The last gear of our ironworker idles at 30 rpm on the slide's shaft until a clutch pin couples it. It then passes 17 kN m at the peak of a cut, from standstill of the shaft, many times an hour.

Distances run rearward from the frame's rear face.

- Bush, to be pressed in: 95 across, from 28.35 to 123.15.
- Driving pinion: 15 teeth, module 6, 20°, profile shift +0.5, from 3.25 to 100.25, axis 252 away; ratio 4.6.
- Pinion's bearing housing: 166 across, from 5 inside the frame to 133.25. Up to 101.25 its side toward the gear is cut away, 40 from the pinion's axis.
- Shaft's bearing flange: 182 across, reaching 18, its screw heads 20.
- Clutch collar's face: 123.25. Its sprung pin, 40 across at radius 100, waits at 125.25 and can advance 18.5.

The operator shouldn't wait more than half a second for the pin to engage. 200 a year.

The ratio gives 69 teeth. The shift is −0.5, to suit the pinion at 252 centres. At 207 radius the torque becomes 82 kN on the teeth. Spread over 94 mm of width, that still needs hard flanks, so the gear is 20MnCr5, turned from a forged round, hobbed and case hardened, with the bore ground last.

Behind the teeth it steps down to 330 across. That passes the pinion's housing with 4 to spare and lets the hob run out. A recess 65 deep in the front, between radii 70 and 170, takes in the bearing flange and saves about 37 kg.

Four pockets, 16 deep, face the clutch. At 30 rpm a quarter turn takes half a second. Each pocket is an arc with 15° of free run, 26 mm at the pin, so the pin can drop fully before it is driven. Four 40 mm holes are for slings.

The part in build123d (millimetres):

```python
"""Bull gear. z = 0 is its clutch face, 122.75 behind the frame's rear face, and +z points forward, to the frame.
BULL_GEAR_Y and BULL_TEETH_Y count rearward from the machine's middle, 57.75 in front of the frame's rear face."""

import math
from build123d import *

def polar(radius, angle, about=(0, 0)):
    return about[0] + radius * math.cos(math.radians(angle)), about[1] + radius * math.sin(math.radians(angle))


COLLAR_SPLINE = 50
LEAD_IN = 1
FINAL_MODULE = 6
FINAL_WHEEL = 69
FINAL_SHIFT = 0.5
BACKLASH, HOB_TIP = 0.04, 0.15  # modules: off each wheel's teeth; the radius that forms the roots
BULL_GEAR_Y = (63, 180.5)
BULL_HUB_L = 94
BULL_BUSH_D = 95
BULL_GEAR_W = BULL_GEAR_Y[1] - BULL_GEAR_Y[0]
BULL_TEETH_Y, CLUTCH_FACE_D = 157, 330  # behind its teeth the bull gear steps down to pass the pinion's housing
BULL_DISH = (70, 170, 65)
SLING_D = 40
BULL_SLINGS = [polar(138, 90 * k) for k in range(4)]
PIN_CIRCLE = 100
PIN_D = 40
POCKET_DEPTH = 16
COLLAR_TURN = 5 * 360 / COLLAR_SPLINE  # the pin waits five teeth of the clutch collar's spline past the lowest point
PIN_REST = 270 + COLLAR_TURN
POCKETS, POCKET_ARC, POCKET_W = [PIN_REST + 90 * k for k in range(4)], 15, PIN_D + 0.5
UP = (0, 0, 1)
DOWN = (0, 0, -1)
ON_FLOOR = (Align.CENTER, Align.CENTER, Align.MIN)
CUT = Mode.SUBTRACT


def outline(points):
    """A face through corners (x, y) or (x, y, radius)."""
    corners = [p[:2] for p in points]
    if sum(a[0] * b[1] - a[1] * b[0] for a, b in zip(corners, corners[1:] + corners[:1])) < 0:
        corners.reverse()
    with BuildSketch() as sketch:
        Polygon(*corners, align=None)
        for x, y, radius in (p for p in points if len(p) == 3):
            fillet(sketch.vertices().sort_by_distance((x, y, 0))[0], radius)
    return sketch.sketch


def gear_outline(module, teeth, shift=0):
    """Involute teeth of 20 degrees with hobbed roots, the first on +x."""
    pressure, pitch, corner = math.radians(20), module * teeth / 2, HOB_TIP * module
    base, tip, root = pitch * math.cos(pressure), pitch + module * (1 + shift), pitch - module * (1.25 - shift)
    at_pitch, sunk = (math.pi / 2 + 2 * shift * math.tan(pressure) - BACKLASH) / teeth, pitch - root - corner

    def on_root(slope):
        rolled = sunk / math.tan(slope)
        across, out = rolled + corner * math.cos(slope), root + corner * (1 - math.sin(slope))
        return math.hypot(across, out), at_pitch + (sunk * math.tan(pressure) + corner / math.cos(pressure) + rolled) / pitch - math.atan(across / out)

    def on_involute(radius):
        roll = math.acos(base / radius)
        return radius, at_pitch + math.tan(pressure) - pressure - math.tan(roll) + roll

    start = on_root(pressure)[0]
    flank = [on_root(math.radians(slope)) for slope in (90, 60, 42, 30)] + [on_involute(start + (tip - start) * k / 4) for k in range(5)]
    foot, land = math.degrees(flank[0][1]), math.degrees(flank[-1][1])
    edges = []
    for middle in (360 * k / teeth for k in range(teeth)):
        edges += [Edge.make_spline([Vector(polar(r, middle + side * math.degrees(half))) for r, half in flank]) for side in (-1, 1)]
        edges.append(Edge.make_three_point_arc(*[polar(tip, middle + side * land) for side in (-1, 0, 1)]))
        edges.append(Edge.make_three_point_arc(*[polar(root, middle + angle) for angle in (foot, 180 / teeth, 360 / teeth - foot)]))
    return Face(Wire(edges))


def layer(face, z0, z1, mode=Mode.ADD, plane=Plane.XY):
    """Extrudes a face from z0 to z1 above a plane."""
    extrude(face.moved(plane.offset(z0).location), amount=z1 - z0, dir=plane.z_dir, mode=mode)


def turned(profile, mode=Mode.ADD, at=Location()):
    """Revolves a profile of (radius, z) or (radius, z, fillet) about z."""
    revolve(outline(profile).moved(at * Plane.XZ.location), Axis.Z.located(at), mode=mode)


def at_level(points, z):
    return [(x, y, z) for x, y in points]


def drill(mouths, way, diameter, depth):
    with Locations(*[Plane(mouth, z_dir=way) for mouth in mouths]):
        Cylinder(diameter / 2, depth, align=ON_FLOOR, mode=CUT)


def holes(points, diameter, z0, z1):
    drill(at_level(points, z0), UP, diameter, z1 - z0)


def cone(mouths, way, diameter, end, depth):
    with Locations(*[Plane(mouth, z_dir=way) for mouth in mouths]):
        Cone(diameter / 2, end / 2, depth, align=ON_FLOOR, mode=CUT)


def lead_in(mouths, way, diameter):
    cone(mouths, way, diameter + 2 * LEAD_IN, diameter - 2 * LEAD_IN, 2 * LEAD_IN)


def bull_dish():
    """Section of what is turned out of the bull gear's front: over the hub, and the recess between hub and rim."""
    (hub, rim, depth), face = BULL_DISH, BULL_GEAR_W
    return [(0, face), (0, BULL_HUB_L), (hub, BULL_HUB_L), (hub + 3, face - depth, 6), (rim - 3, face - depth, 6), (rim, face)]


def bull_step():
    """Section of what is turned off behind the bull gear's teeth."""
    boss, back = CLUTCH_FACE_D / 2, BULL_GEAR_Y[1] - BULL_TEETH_Y
    return [(boss, 0), (boss, back, 2), (CLUTCH_FACE_D, back), (CLUTCH_FACE_D, 0)]


def hub_bore(diameter, length):
    holes([(0, 0)], diameter, 0, length)
    lead_in([(0, 0, 0)], UP, diameter)
    lead_in([(0, 0, length)], DOWN, diameter)


with BuildPart() as gear:
    layer(gear_outline(FINAL_MODULE, FINAL_WHEEL, -FINAL_SHIFT), 0, BULL_GEAR_W)
    turned(bull_dish(), CUT)
    turned(bull_step(), CUT)
    hub_bore(BULL_BUSH_D, BULL_HUB_L)
    holes(BULL_SLINGS, SLING_D, 0, BULL_GEAR_W)
    with BuildSketch():
        for angle in POCKETS:  # the clutch pin has time to drop fully into an arc before the arc's end takes it along
            arc = [polar(PIN_CIRCLE, angle + POCKET_ARC * share) for share in (0, 0.5, 1)]
            SlotArc(Edge.make_three_point_arc(*arc), POCKET_W)
    extrude(amount=POCKET_DEPTH, mode=CUT)

result = gear.part
```
